**End cover, motor side of a Roots vacuum pump**
- It closes an oil sump and carries a magnetic coupling's can and the motor's lantern.
- Datum: the bearing plate's face, midway between two level shafts at x = ±60 mm.
- Plate: spigot Ø289.9 × 4, rim Ø360, eight M10 screws on Ø332 astride the vertical, O-ring out to Ø311.
- The driving shaft, Ø28, runs on into the can at x = +60. On its axis: can flange Ø119.8 seated at 107 mm, on a 100 × 3 O-ring; its clamp ring, Ø155, takes eight M6 on Ø144. Lantern Ø250 seated at 113 mm, spigot Ø165.9 × 2.5, four M10 on Ø215.
- Inside, a Ø150 splash disc turns at x = -60, 55 mm out.
- In running, oil stands 65 mm below the shafts. Sight glass M42 × 1.5; filler and drain G3/8.
- Earth lead: one M8 screw at x = -82, level with the shafts, seated at 113 mm.
- Vacuum in service; must bear 16 bar. No leaks through screw holes.
- 300 a year.

This is a pressure vessel's end with a precise seat on it, so I cast it in sand from ductile iron and machine the seats. At 300 a year a pattern pays.

The 10 mm side wall carries 1.6 × 142 / 10 = 23 MPa at 16 bar. The end wall is 14 mm: taken as a plain clamped disc it sees 0.75 × 1.6 × (140 / 14)² = 120 MPa. The pressure test must confirm that.

Under the can's clamp ring the wall is 20 mm, so the M6 holes end blind. The lantern's M10 holes and the earth lead's M8 hole end blind in bosses of their own. None of them can leak.

The seats for can and lantern are cut in one set-up, which keeps the two halves of the coupling in line.

The Ø250 pad covers two of the flange screws; Ø19 holes through it let their Ø16 heads pass. Two threads in the flange jack the cover off. The filler is on top, the drain below, and the glass sits at oil level. Outer walls have 1.5° of draft.

The part in build123d (millimetres):

```python
"""Drive cover."""

import collections
import functools
import math
from build123d import *

CENTRES = 120
SHAFT_Y = CENTRES / 2  # the driving shaft lies at +x; the names in _Y are measured along x here
Chamfer = collections.namedtuple("Chamfer", "size")
BREAK = Chamfer(0.5)
RIM_BREAK = Chamfer(0.8)
BLEND, SMALL_BLEND, CAST_EDGE = 6, 3, 2  # castings' inside corners and outside edges
LAP = 0.2  # a blend runs out this far under the face that it meets
G38 = 16.66  # ISO 228 G3/8
PITCH = {4: 0.7, 5: 0.8, 6: 1, 8: 1.25, 10: 1.5, 12: 1.75, 16: 2, 20: 2.5, G38: 1.337}
CLEAR = {4: 4.5, 5: 5.5, 6: 6.6, 8: 9, 10: 11, 12: 14.5, 16: 18}
SINK = {6: (11, 6.5), 8: (15, 9), 10: (18, 10.6)}  # counterbore and its depth
GROOVE = {2: (2.7, 1.5), 3: (4, 2.3), 4: (5.4, 3.1)}  # width and depth for an O-ring's cord
CAN_RING = (100, 3)
PLUG_FACE_D = 26
PORT_THREAD = 14
RIM_D = 360
COVER_PCD = 332
REGISTER_D = 290
REGISTER_H = 4
COVER_T, COVER_R, COVER_DRAFT, COVER_EDGE = 20, 152, 1.5, 4
COVER_WALL, END_WALL, CORE_DRAFT = 10, 14, 2  # for 16 bar
DRIVE_COVER_L, DRIVE_STEP, DRIVE_FLATS = 113, 92, (131, 96)
PAD_R, PAD_W, OIL_PORT_R = 157, 36, 154.5
DRIVE_FILL_AT = 40
OIL_LEVEL = -65  # from the shafts
GLASS_THREAD = 42
DRIVE_GLASS_Y = -97
COVER_EARTH_Y, DRIVE_JACK_ANGLE, KEY_HOLE_D = -82, 125, 19
CLAMP_THREAD_L, LANTERN_THREAD_L, EARTH_THREAD_L = 12, 19, 13  # blind threads in the drive cover
THREAD_BOSS_D, THREAD_BOSS_OVER = 24, 11  # the bosses round them, and beyond their ends
LANTERN_PAD_ARC = (-128, 77)  # between these angles the lantern's pad stands clear of the cup
LANTERN_BOSS_AT = DRIVE_COVER_L - LANTERN_THREAD_L - THREAD_BOSS_OVER
RECESS_D, RECESS, CAN_BOSS_T = 166, 3, 23
CAN_BORE = 90
CAN_FLANGE_D = 120
CLAMP_PCD = 144
B5_D = 250
B5_PCD = 215
UP = (Align.CENTER, Align.CENTER, Align.MIN)


def slope(degrees):
    return math.tan(math.radians(degrees))


def polar(r, degrees):
    return r * math.cos(math.radians(degrees)), r * math.sin(math.radians(degrees))


def bolt_circle(pcd, count, start=None):
    """Places on a circle; they straddle the axes unless a start angle is given."""
    start = 180 / count if start is None else start
    return [Pos(*polar(pcd / 2, start + k * 360 / count)) for k in range(count)]


def outline(points, plane=Plane.XZ):
    """A sketch through corners (u, v). A third item is the corner's radius, or its Chamfer."""
    with BuildSketch(plane) as sketch:
        Polygon(*[p[:2] for p in points], align=None)
        for u, v, edge in (p for p in points if len(p) == 3):
            corner = sketch.vertices().sort_by_distance((u, v, 0))[0]
            if isinstance(edge, Chamfer):
                chamfer(corner, edge.size)
            else:
                fillet(corner, edge)
    return sketch.sketch


def turn(*points, mode=Mode.ADD):
    """Revolves a half section of (radius, z) about Z."""
    revolve(outline(points), Axis.Z, mode=mode)


def disc(d, z0, z1, mode=Mode.ADD):
    with Locations((0, 0, z0)):
        Cylinder(d / 2, z1 - z0, align=UP, mode=mode)


def bore(d, z0, z1):
    disc(d, z0, z1, Mode.SUBTRACT)


def bore_mouth(r, z, edge, way=1):
    """The corners of a bore's chamfer: at its lower end (way 1) or its upper one (-1)."""
    return [(r + edge.size, z), (r, z + way * edge.size)][::way]


def sharp(edge, part):
    """Whether two faces meet at an angle along this edge."""
    middle = edge.position_at(0.5)
    normals = [f.normal_at(middle) for f in part.faces() if edge in f.edges()]
    return len(normals) == 2 and normals[0].dot(normals[1]) < 0.95


@functools.cache
def revolved(*points):
    with BuildPart() as tool:
        turn(*points)
    return tool.part


def blind_thread(d, depth):
    """A thread down from each current place, in a hole drilled two pitches deeper."""
    core, floor = (d - PITCH[d]) / 2, depth + 2 * PITCH[d]
    add(revolved((0, 0), (d / 2, 0), (d / 2, -depth), (core, -depth), (core, -floor), (0, -floor - 0.6 * core)), mode=Mode.SUBTRACT)


def sunk_hole(d, depth):
    """Clearance and counterbore for a socket screw, down from each current place."""
    bore(CLEAR[d], -depth, 0)
    bore(SINK[d][0], -SINK[d][1], 5)


def break_mouth(d):
    """Breaks the edge of a hole of that diameter, at each current place."""
    r, size = d / 2, BREAK.size
    add(revolved((0, -2 * size), (r - size, -2 * size), (r + 2 * size, size), (0, size)), mode=Mode.SUBTRACT)


def break_rim(d, arc=(0, 360)):
    """Breaks the edge of a rim of that diameter between two angles, at each current place."""
    r, size = d / 2, BREAK.size
    section = outline([(r - 2 * size, size), (r + size, size), (r + size, -2 * size)], Plane.XZ.rotated((0, 0, arc[0])))
    add(revolve(section, Axis.Z, arc[1] - arc[0], mode=Mode.PRIVATE), mode=Mode.SUBTRACT)


def ring_groove(ring):
    """An O-ring's groove, down from each current place. Vacuum draws the ring against the inner wall."""
    r, (width, depth) = ring[0] / 2, GROOVE[ring[1]]
    add(revolved((r, 0), (r + width, 0), (r + width, -depth), (r, -depth)), mode=Mode.SUBTRACT)


def plug_port(face=PLUG_FACE_D, passage=0, reach=0):
    """An ISO 228 G3/8 port with its spot face, down from each current place: through a wall, or with a passage behind it."""
    bore(face, 0, 6)
    if passage:
        blind_thread(G38, PORT_THREAD)
        bore(passage, -reach, 0)
    else:
        bore(G38, -PORT_THREAD - 3, 0)


def frame(origin, x_dir, z_dir):
    return Plane(origin, x_dir, z_dir).location


def along(z):
    return Pos(0, 0, z)


SHAFTS = [Pos(SHAFT_Y, 0), Pos(-SHAFT_Y, 0)]
COVER_HOLES = bolt_circle(COVER_PCD, 8)
CLAMP_HOLES, B5_HOLES = bolt_circle(CLAMP_PCD, 8), bolt_circle(B5_PCD, 4)
GEAR_JACKS, DRIVE_JACKS = (bolt_circle(COVER_PCD, 2, angle) for angle in (0, DRIVE_JACK_ANGLE))  # threads for jacking a cover off
KEY_HOLES = COVER_HOLES[::7]  # these two screws go in through the lantern's pad
LANTERN_SEAT = SHAFTS[0] * along(DRIVE_COVER_L)
COVER_EARTH = Pos(COVER_EARTH_Y, 0, DRIVE_COVER_L)
DRIVE_OIL_PORTS = [frame((0, side * OIL_PORT_R, DRIVE_FILL_AT), (1, 0, 0), (0, side, 0)) for side in (1, -1)]
DRIVE_GLASS = Pos(DRIVE_GLASS_Y, OIL_LEVEL, DRIVE_COVER_L)


def cover_shell(length, step, flats, inset):
    """A drafted cup whose top and bottom are stepped back to flats; inset gives the room inside."""
    draft, start = slope(COVER_DRAFT), -1 if inset else COVER_T - 1
    r, end = COVER_R - inset, length - (END_WALL if inset else 0)
    with BuildPart() as shell:
        turn((0, start), (r + draft * (COVER_T - start), start), (r - draft * (end - COVER_T), end), (0, end))
        for side, flat in zip((1, -1), flats):
            y, z = flat - inset, step - inset
            notch = [(y, end), (y + draft * (end - z), z, 5 + inset), (RIM_D, z), (RIM_D, end)]
            extrude(outline([(side * p[0], *p[1:]) for p in notch], Plane.YZ), RIM_D, both=True, mode=Mode.SUBTRACT)
        fillet([e for e in shell.edges() if e.center().Z > start + 1 and sharp(e, shell.part)], COVER_EDGE)
    return shell.part


def cover_flange():
    r, root = RIM_D / 2, COVER_R - LAP / 2
    turn((0, 0), (r, 0, RIM_BREAK), (r, COVER_T, 1.5), (root, COVER_T, COVER_EDGE), (root - LAP, COVER_T + BLEND), (0, COVER_T + BLEND))


def oil_pad(at, side):
    """The raised pad of a filler (side 1) or drain (-1). It runs back to the flange, and grows by the draft on its way."""
    lean = slope(COVER_DRAFT)
    with BuildPart() as pad:
        with BuildSketch(Plane((0, side * PAD_R, at), (0, -side * lean, 1), (0, side, lean))):
            with BuildLine():
                nose = CenterArc((0, 0), PAD_W / 2, COVER_DRAFT - 90, 180 - 2 * COVER_DRAFT)
                run = at - COVER_T / 2
                Polyline(nose @ 1, (-run, PAD_W / 2 + lean * run), (-run, -PAD_W / 2 - lean * run), nose @ 0)
            make_face()
        extrude(amount=COVER_R - COVER_WALL - 4 - PAD_R)
        fillet(pad.faces().sort_by(Axis.Y)[-1 if side > 0 else 0].edges(), CAST_EDGE)
    return pad.part


def cover_holes(jacks):
    r = REGISTER_D / 2
    turn((0, 0), *bore_mouth(r, 0, BREAK), (r, REGISTER_H + 1), (0, REGISTER_H + 1), mode=Mode.SUBTRACT)
    with Locations([along(COVER_T) * p for p in COVER_HOLES]):
        sunk_hole(10, COVER_T)
        break_mouth(SINK[10][0])
    with Locations([along(COVER_T) * p for p in jacks]):
        bore(10, -COVER_T, 0)
        break_mouth(10)


def blended_boss(d, height):
    """A drafted boss that hangs from a wall at z = 0."""
    root, blend = d / 2 + slope(CORE_DRAFT) * height, min(SMALL_BLEND, height - CAST_EDGE)
    return revolved((0, -height), (d / 2, -height, CAST_EDGE), (root, 0, blend), (root + blend + 1, 0), (root + blend + 1, 1), (0, 1))


@functools.cache
def drive_cover_casting():
    shape, face = (DRIVE_COVER_L, DRIVE_STEP, DRIVE_FLATS), DRIVE_COVER_L
    with BuildPart() as room:
        add(cover_shell(*shape, COVER_WALL))
        with Locations(LANTERN_SEAT * along(-END_WALL)):
            add(blended_boss(RECESS_D, CAN_BOSS_T - END_WALL), mode=Mode.SUBTRACT)
            with Locations(B5_HOLES[1:3]):
                add(blended_boss(THREAD_BOSS_D, face - END_WALL - LANTERN_BOSS_AT), mode=Mode.SUBTRACT)
        with Locations(COVER_EARTH * along(-END_WALL)):
            add(blended_boss(THREAD_BOSS_D, EARTH_THREAD_L + THREAD_BOSS_OVER - END_WALL), mode=Mode.SUBTRACT)
    with BuildPart() as casting:
        add(cover_shell(*shape, 0))
        cover_flange()
        add([oil_pad(DRIVE_FILL_AT, side) for side in (1, -1)])
        fillet(casting.edges(Select.NEW), CAST_EDGE)
        with Locations(SHAFTS[0]):  # the lantern's pad
            under = DRIVE_STEP - 1
            add(revolved((0, under), (B5_D / 2 + slope(COVER_DRAFT) * (face - under), under), (B5_D / 2, face), (0, face)))
        fillet(casting.edges(Select.NEW), CAST_EDGE)
        with Locations([SHAFTS[0] * along(under) * p for p in B5_HOLES[::3]]):
            add(blended_boss(THREAD_BOSS_D, under - LANTERN_BOSS_AT))
        add(room.part, mode=Mode.SUBTRACT)
    return casting.part


with BuildPart() as cover:
    add(drive_cover_casting())
    cover_holes(DRIVE_JACKS)
    with Locations(KEY_HOLES):
        bore(KEY_HOLE_D, LANTERN_BOSS_AT - 1, DRIVE_COVER_L)
    with Locations(DRIVE_OIL_PORTS):
        plug_port()
    with Locations(DRIVE_GLASS):
        bore(GLASS_THREAD, -END_WALL - COVER_EDGE, 0)
    with Locations(LANTERN_SEAT):
        break_rim(B5_D, LANTERN_PAD_ARC)
        bore(RECESS_D, -RECESS, 0)
        bore(CAN_FLANGE_D, -2 * RECESS, 0)
        bore(CAN_BORE, -CAN_BOSS_T - 1, 0)
    with Locations(LANTERN_SEAT * along(-2 * RECESS)):
        ring_groove(CAN_RING)
    with Locations([LANTERN_SEAT * along(-RECESS) * p for p in CLAMP_HOLES]):
        blind_thread(6, CLAMP_THREAD_L)
    with Locations([LANTERN_SEAT * p for p in B5_HOLES]):
        blind_thread(10, LANTERN_THREAD_L)
    with Locations(COVER_EARTH):
        blind_thread(8, EARTH_THREAD_L)

result = cover.part
```
